Please design the large gear between motor and reducer in a robot's base joint. Its pinion has 24 teeth of module 2.5 and a 22 mm face, and runs 150 mm from the wheel's axis. We need a 4:1 reduction.

The wheel sits on the reducer's hollow input gear, which has an 80 mm pilot and a flat flange 116 mm across with six M6 threads, 14 mm deep, on a 100 mm circle. Heights count from that flange. A bearing begins at 23 mm, with a 3 mm spacer ring, 86 mm across, under it; standing iron surrounds the bearing at the same height.

The wheel passes 190 N m at peak, both ways, at up to 930 rpm in grease. Play matters for accuracy, but it mustn't jam: errors in the bores can use up 0.17 mm and hardening distortion 0.11 mm, and we can't finish the flanks afterwards. 1,200 a year.

Four times 24 gives 96 teeth, and 2.5 × (24 + 96) / 2 is the 150 mm asked for. The outside is 245 mm.

The spacer ring leaves 20 mm of height, and the wheel uses all of it as a plain disc. At 190 N m the tooth force is 190 / 0.12 = 1,580 N, or 32 N/mm² over face and module. That is light, but the flanks reverse all day, so I take 16MnCr5, hobbed and case-hardened.

Each tooth is cut 0.15 mm thin. With a pinion cut the same way the pair has 0.30 mm of play, just over the 0.17 + 0.11 mm that errors can take.

Six M6 screws hold it on the input gear. Iron stands only 3 mm above the wheel, so their heads lie in counterbores 7 mm deep. That leaves 13 mm under the heads. The 80 mm bore centres the wheel on the pilot and is ground after hardening.

The part in FreeCAD (millimetres):

```python
"""J1 centre wheel."""

import math
import FreeCAD as App
import Part
from FreeCAD import Vector


def polar(radius, angle, centre=(0, 0)):
    return centre[0] + radius * math.cos(math.radians(angle)), centre[1] + radius * math.sin(math.radians(angle))


def circle(d, count, start=0, centre=(0, 0)):
    """Evenly spaced spots on a pitch circle."""
    return [polar(d / 2, start + 360 * k / count, centre) for k in range(count)]


LEAD_IN = 0.5
BACKLASH = 0.06
MODULE, TEETH, WIDTH = 2.5, 96, 20
OUTSIDE_D, INSIDE_D = 245, 80
SCREW_SPOTS, SCREW_LEVEL = circle(100, 6), 13
SCREW_D, SINK_D, SINK_DEPTH = 6.6, 11, 7


def flipped(spots):
    return [(u, -v) for u, v in spots]


def half_section(outer, inner, width, chamfer):
    """A ring's section in the XZ plane, with a lead-in at every sharp edge."""
    corners = [
        (inner + chamfer, 0), (outer - chamfer, 0),
        (outer, chamfer), (outer, width - chamfer),
        (outer - chamfer, width), (inner + chamfer, width),
        (inner, width - chamfer), (inner, chamfer),
    ]
    points = [Vector(r, 0, z) for r, z in corners]
    return Part.Face(Part.makePolygon(points + points[:1]))


def gap_edge(module, teeth, backlash, r):
    """The point at that radius on one flank of an involute tooth gap that lies about +x."""
    pressure = math.radians(20)
    roll = math.acos(min(module * teeth / 2 * math.cos(pressure) / r, 1))
    return polar(r, math.degrees((math.pi / 2 + backlash) / teeth + math.tan(roll) - roll - math.tan(pressure) + pressure))


def tooth_gap(module, teeth, backlash):
    """Points up that flank, from the root to past the tip."""
    pitch = module * teeth / 2
    root, tip = pitch - 1.25 * module, pitch + 1.15 * module
    radii = [root + (tip - root) * share for share in (0, 0.15, 0.5, 1)]
    return [gap_edge(module, teeth, backlash, r) for r in radii]


def spline_edge(points):
    curve = Part.BSplineCurve()
    curve.interpolate(points)
    return curve.toShape()


axis = Vector(0, 0, 1)
flank = tooth_gap(MODULE, TEETH, BACKLASH)

wheel = half_section(OUTSIDE_D / 2, INSIDE_D / 2, WIDTH, LEAD_IN).revolve(Vector(0, 0, 0), axis, 360)
# The seam of the blank lies in a tooth gap, so that it splits no tooth
wheel = wheel.rotated(Vector(0, 0, 0), axis, 180 / TEETH)

right = [Vector(x, y, 0) for x, y in flipped(flank)]
left = [Vector(x, y, 0) for x, y in flank[::-1]]
gap = Part.Face(Part.Wire([
    spline_edge(right),
    Part.makeLine(right[-1], left[0]),
    spline_edge(left),
    Part.makeLine(left[-1], right[0]),
])).extrude(Vector(0, 0, WIDTH))
gaps = [gap.rotated(Vector(0, 0, 0), axis, 360 * (k + 0.5) / TEETH) for k in range(TEETH)]
wheel = wheel.cut(gaps)

drills = []
for x, y in SCREW_SPOTS:
    drills.append(Part.makeCylinder(SCREW_D / 2, SCREW_LEVEL + 1, Vector(x, y, -0.5)))
    drills.append(Part.makeCylinder(SINK_D / 2, SINK_DEPTH + 0.5, Vector(x, y, SCREW_LEVEL)))
wheel = wheel.cut(drills)

result = wheel
Part.show(result)
```
